We need a post at the middle of a cabinet's back, where two rear panels meet; 200 a year, indoors. Heights are from the deck it stands on, depths from its outer face. The deck offers a single M10 weld nut on the centreline, 85.5 mm in. The roof's underside is at 2097 mm, and an 80 mm high roof beam lies flat against the post's inside just below it, on two M6 screws on the centreline at 2034 and 2076 mm. The panels' edges are 32 mm either side of the centreline. Their M6 screws are at ±55 mm, at heights of 29, 702, 1375 and 2048 mm, and can't be reached from inside. The roof beam has a 13 mm clearance hole behind each of the top two. A room-air probe with an M22 thread must sit between the panels, 359 mm up. The panels hang from the roof and put little load on the post.

The light load lets one bolt and one beam joint hold this post. It is 3 mm S235, laser-cut and folded, with a face 150 mm wide that backs both rows of panel screws.

The deck bolt is 85.5 mm in, so the foot is a tongue 107 mm deep and 56 mm wide, which leaves 21.5 mm beyond the bolt's centre. Two 25 mm flanges stiffen the edges. They end 86 mm below the top, so the beam can lie flat against the face there.

Panel screws go into clinch nuts in 8.7 mm holes. The top two nuts, 11 mm across, sit in the beam's 13 mm holes and don't hold it off the face. The two beam screws pass through 6.6 mm holes. A 22.5 mm hole on the centreline takes the probe, in the 64 mm strip that the panels leave open to the room. The post is powder coated, with its bonding points masked.

The model, in OpenSCAD:

```openscad
// Rear middle post.

$fn = 96;

DEPTH = 1355;
HEIGHT = 2300;
MID = 790;
SKIN = 1.5;
SHEET = 2;
POST_T = 3;
BAR_T = 6;
BASE_DEPTH = 1300;
SILL = 195;
EAVES = HEIGHT - SHEET;
ROWS = [for (n = [0:3]) 230 + 673 * n];  // heights of the panel screws above the floor
REAR_X = [MID - 391, MID + 391];
REAR_SCREW = 336;
INLET_Z = 560;
FOOT_IN = 32;
BEAM_H = 80;
CLEAR_M6 = 6.6;
CLEAR_M10 = 11;
CLINCH_D = 8.7;
DECK_Z = SILL + BAR_T;

// Places on the post: x from its middle line, y up from the deck
PROBE = [0, INLET_Z - DECK_Z];
POST_NUTS = [for (x = [REAR_X[0] + REAR_SCREW, REAR_X[1] - REAR_SCREW], z = ROWS) [MID - x, z - DECK_Z]];
BEAM_SCREWS = [for (dz = [-14, 28]) [0, ROWS[3] + dz - DECK_Z]];
FOOT_BOLT_Z = BASE_DEPTH - FOOT_IN - (DEPTH - SKIN);

length = EAVES - DECK_Z;
post_w = 150;
foot_w = 56;
outer = 2 * POST_T;  // outside radius of the folds
eps = 0.01;

// Flat sheet, cut back at the folds and their reliefs
module blank() {
    difference() {
        translate([-post_w / 2, 0]) square([post_w, length]);
        for (s = [-1, 1])
            translate([s * post_w / 2 - outer, -eps])
                square([2 * outer, length - BEAM_H + eps]);
        square([foot_w + 2 * outer, 2 * outer], center = true);
    }
}

// Folds the edge at x, y that faces `turn`; the inside radius is one thickness.
module flange(t, x, y, turn, width, depth) {
    r = 2 * t;
    step = 360 / $fn;
    translate([x, y, 0])
        rotate([0, 0, turn])
            rotate([90, 0, 0])
                linear_extrude(width, center = true)
                    polygon([
                        [-r - t, 0],
                        for (a = [90:-step:0]) [-r + r * cos(a), -r + r * sin(a)],
                        [0, -depth],
                        [-t, -depth],
                        for (a = [0:step:90]) [-r + t * cos(a), -r + t * sin(a)],
                        [-r - t, -t]
                    ]);
}

// Holes of diameter d through the face of the post
module holes(places, d) {
    for (p = places)
        translate([p[0], p[1], -POST_T - eps])
            cylinder(d = d, h = POST_T + 2 * eps);
}

difference() {
    union() {
        translate([0, 0, -POST_T]) linear_extrude(POST_T) blank();
        for (s = [-1, 1])
            flange(POST_T, s * post_w / 2, (length - BEAM_H) / 2, 90 - 90 * s, length - BEAM_H - 4 * POST_T, 25);
        flange(POST_T, 0, 0, 270, foot_w, DEPTH - BASE_DEPTH + FOOT_IN + 20);
    }

    // foot hole
    translate([0, -eps, FOOT_BOLT_Z])
        rotate([-90, 0, 0])
            cylinder(d = CLEAR_M10, h = POST_T + 2 * eps);

    holes(POST_NUTS, CLINCH_D);
    holes(BEAM_SCREWS, CLEAR_M6);
    holes([PROBE], 22.5);
}
```
